- Carries all the electronics of a buoy and lifts out as one unit.
- Datum: centre of the top face.
- Hull rim: recess 390.6 mm across, 5 mm deep, bore 362; six M4 threads on a 376 mm circle, the first on +x. Top flush with the rim.
- M3 screws come from below at (x, y):
  - hood (4, -35) (4, 37) (-62, 10)
  - stand x -3 and 33, y -146 and -52
  - struts (-107, -59.3) (-80.9, -66.3) (-63, 104.9) (-36.9, 97.9)
  - radio x 77 and 151, y -45 and 63
  - converter (155.8, -82.4) (122.1, -127.1) (133.4, -65.5) (99.7, -110.2)
  - antenna x -5 and 47, y 110.5 and 159.5
- M4 cable clip at (-146.4, -82.9).
- Hull leads, up to 5 mm thick, rise at 188° and must not be threaded through.
- Load: 1.2 kg at 45 m/s², 54 N.
- 200 a year.

A flat disc with many holes suits a router: one set-up, no tool, and a moved board costs only a program change. ABS insulates, so stray wires and screw heads cannot short through it.

The recess fixes the thickness at 5 mm, and 390 mm across leaves 0.3 mm a side. Spread over the disc, 54 N bends it by roughly 1.4 mm, which the units on it can follow.

The six rim screws are countersunk, so nothing stands up where hands and wires pass. The 23 M3 holes are plain 3.4 mm clearance; threads in thin ABS would strip. The clip's M4 screw comes from above, so its hole is 5.6 mm for a brass insert.

At 188° a 24 mm notch runs from the edge in to radius 158. The rim's bore starts at 181, so 23 mm stays open for the leads. They slip in sideways, and a finger fits there to lift the deck.

The part in FreeCAD (millimetres):

```python
"""Deck. The top face is z = 0."""

import FreeCAD as App
import Part
from FreeCAD import Vector
import math

M3_CLEAR = 3.4
M4_CLEAR = 4.5
DECK_Z = 255
DECK_D = 390
DECK_T = 5
DECK_SCREW_PCD, DECK_SCREW_COUNT = 376, 6
DECK_SINK_D = 9.2  # for ISO 10642 M4
M4_INSERT_D = 5.6
NOTCH_ANGLE, NOTCH_R, NOTCH_W = 188, 170, 24  # open to the edge: it passes the hull's leads, and a finger to lift the deck
HEEL_CLIP = (118, 4)
SHORT_PILLAR = 10
LONG_PILLAR = 25
CONTROLLER_XY = (6, -123)
STAND_X = 9
STAND_FRONT, STAND_REAR = -16, 77  # ends of the two feet
STAND_FEET = [(STAND_X + x, y) for x in (-18, 18) for y in (STAND_FRONT - 7, STAND_REAR - 6)]
LOGGER_TURN = 255
STRUT_X, STRUT_HEEL = 85, 124
STRUT_FOOT_HOLES = (36, 63)  # from the heel
TRAY_XY = (114, 9)
CARRIER_HOLES = [(x, y) for x in (-37, 37) for y in (-54, 54)]
CONVERTER_R = 160
CONVERTER_ANGLE = -37
CONVERTER_HOLES = [(x, y) for x in (-28, 28) for y in (-14, 14)]
BRIDGE_XY = (21, 135)
BRIDGE_HOLES = [(x, y) for x in (-26, 26) for y in (-24.5, 24.5)]
HOOD_XY = (4, 1)
CAPACITOR_XY = (-44, 9)
COLLAR_FOOT = (CAPACITOR_XY[0] - 22, CAPACITOR_XY[1])
HOOD_FEET = [(0, -36), (0, 36), COLLAR_FOOT]


def move(x, y, z=0):
    return App.Placement(Vector(x, y, z), App.Rotation())


def turn(angle):
    return App.Placement(Vector(0, 0, 0), App.Rotation(Vector(0, 0, 1), angle))


ON_DECK = move(0, 0, DECK_Z)
AT_STAND = ON_DECK * move(*CONTROLLER_XY)
AT_HEEL = ON_DECK * turn(LOGGER_TURN) * move(0, -STRUT_HEEL)
AT_TRAY = ON_DECK * move(*TRAY_XY)
AT_CONVERTER = ON_DECK * turn(CONVERTER_ANGLE) * move(CONVERTER_R, 0, SHORT_PILLAR) * turn(90)
AT_BRIDGE = ON_DECK * move(*BRIDGE_XY, LONG_PILLAR)
AT_HOOD = ON_DECK * move(*HOOD_XY)
AT_NOTCH = turn(NOTCH_ANGLE) * move(NOTCH_R, 0)  # on the deck, x outward
DECK_SCREWS = [(DECK_SCREW_PCD / 2 * math.cos(2 * math.pi * i / DECK_SCREW_COUNT),
                DECK_SCREW_PCD / 2 * math.sin(2 * math.pi * i / DECK_SCREW_COUNT)) for i in range(DECK_SCREW_COUNT)]


def on_deck(place, points):
    """Where points of a placed piece lie on the deck."""
    placed = [place.multVec(Vector(x, y, 0)) for x, y in points]
    return [(p.x, p.y) for p in placed]


FEET = {"hood": on_deck(AT_HOOD, HOOD_FEET), "stand": on_deck(AT_STAND, STAND_FEET),
        "struts": on_deck(AT_HEEL, [(x, y) for x in (-STRUT_X, STRUT_X) for y in STRUT_FOOT_HOLES]), "tray": on_deck(AT_TRAY, CARRIER_HOLES),
        "converter": on_deck(AT_CONVERTER, CONVERTER_HOLES), "bridge": on_deck(AT_BRIDGE, BRIDGE_HOLES)}
DECK_HOLES = sum(FEET.values(), [])
DECK_CLIP, = on_deck(AT_HEEL, [HEEL_CLIP])

deck = Part.makeCylinder(DECK_D / 2, DECK_T, Vector(0, 0, -DECK_T))

cuts = []
sink_depth = (DECK_SINK_D - M4_CLEAR) / 2  # 90 degree countersink
for x, y in DECK_SCREWS:
    shank = Part.makeCylinder(M4_CLEAR / 2, DECK_T - sink_depth, Vector(x, y, -DECK_T))
    sink = Part.makeCone(M4_CLEAR / 2, DECK_SINK_D / 2, sink_depth, Vector(x, y, -sink_depth))
    cuts.append(shank.fuse(sink))
for x, y in DECK_HOLES:
    cuts.append(Part.makeCylinder(M3_CLEAR / 2, DECK_T, Vector(x, y, -DECK_T)))
cuts.append(Part.makeCylinder(M4_INSERT_D / 2, DECK_T, Vector(*DECK_CLIP, -DECK_T)))

r = NOTCH_W / 2
end = Part.Arc(Vector(0, r, 0), Vector(-r, 0, 0), Vector(0, -r, 0)).toShape()
sides = Part.makePolygon([Vector(0, -r, 0), Vector(2 * NOTCH_W, -r, 0), Vector(2 * NOTCH_W, r, 0), Vector(0, r, 0)])
notch = Part.Face(Part.Wire([end] + sides.Edges)).extrude(Vector(0, 0, -DECK_T))
cuts.append(notch.transformed(AT_NOTCH.toMatrix()))

result = deck.cut(cuts)
Part.show(result)
```
